We need the side wall of an arc chute, two per pole and six per three-pole breaker: 600,000 a year. It holds nine steel plates apart while they split an arc at up to 600 V.

Measure from the chamber floor and from the curtain on the contact side. The plates are 1 mm thick, with undersides at 17.3 mm and every 2.4 mm above that. Each has two tabs on this side, 4 mm wide, centred 6.4 and 14.4 mm from the curtain. The tabs pass through the wall and are spread behind it, where they need 0.5 mm. From the plates' edges to the chamber side is 2.1 mm in all.

A vent baffle stands 19.3 mm from the curtain. The chute's hood rests on this part. Its underside is 38.9 mm above the floor, but slopes down to 35.2 mm over the last 3.1 mm before the curtain.

The wall must insulate. A metal one would join all nine plates, and the arc would no longer be split. It also has to take the spreading of 18 tabs without cracking, so I use a tough flame-retardant nylon, PA6-GF30 V0, moulded lying flat.

It is 1.5 mm thick. With 0.5 mm for the spread tabs that makes 2.0 mm of the 2.1 mm available. It is 19 mm long, which leaves 0.3 mm in all between curtain and baffle, and 38.9 mm high, so it stands on the floor and carries the hood. The upper corner is cut off by 3.1 × 3.7 mm to follow the hood's slope.

The slots are 4.15 × 1.15 mm in two columns of nine. The 0.15 mm of play lets a stack be threaded by hand, and bars 1.25 mm high remain between slots. Below the lowest slot the wall is plain.

CAD program (CadQuery, mm):

```python
"""Chute cheek, upright. The chamber floor is at z = 5.5 and the curtain at y = 27.2, with the baffle toward +y; x = 0 is the middle of the wall's thickness."""

import cadquery as cq

LOOP_Z = 5.5
CHUTE_Y = (27.4, 46.4)
CHUTE_TOP = 44.4
CHEEK_T = 1.5
ARC_T = 1
ARC_TAB = 4
ARC_TABS = (-4, 4)
ARC_Y = 37.6
ARC_Z = [22.8 + 2.4 * k for k in range(9)]


near, far = CHUTE_Y
cheek = (
    cq.Workplane("YZ")
    .polyline([(near, LOOP_Z), (far, LOOP_Z), (far, CHUTE_TOP), (near + 3.1, CHUTE_TOP), (near, CHUTE_TOP - 3.7)])
    .close()
    .extrude(CHEEK_T / 2, both=True)
    .edges("|X")
    .fillet(1)
)
slots = (
    cq.Workplane("YZ")
    .pushPoints([(ARC_Y + y, z + ARC_T / 2) for y in ARC_TABS for z in ARC_Z])
    .rect(ARC_TAB + 0.15, ARC_T + 0.15)
    .extrude(CHEEK_T, both=True)
)

result = cheek.cut(slots)
```
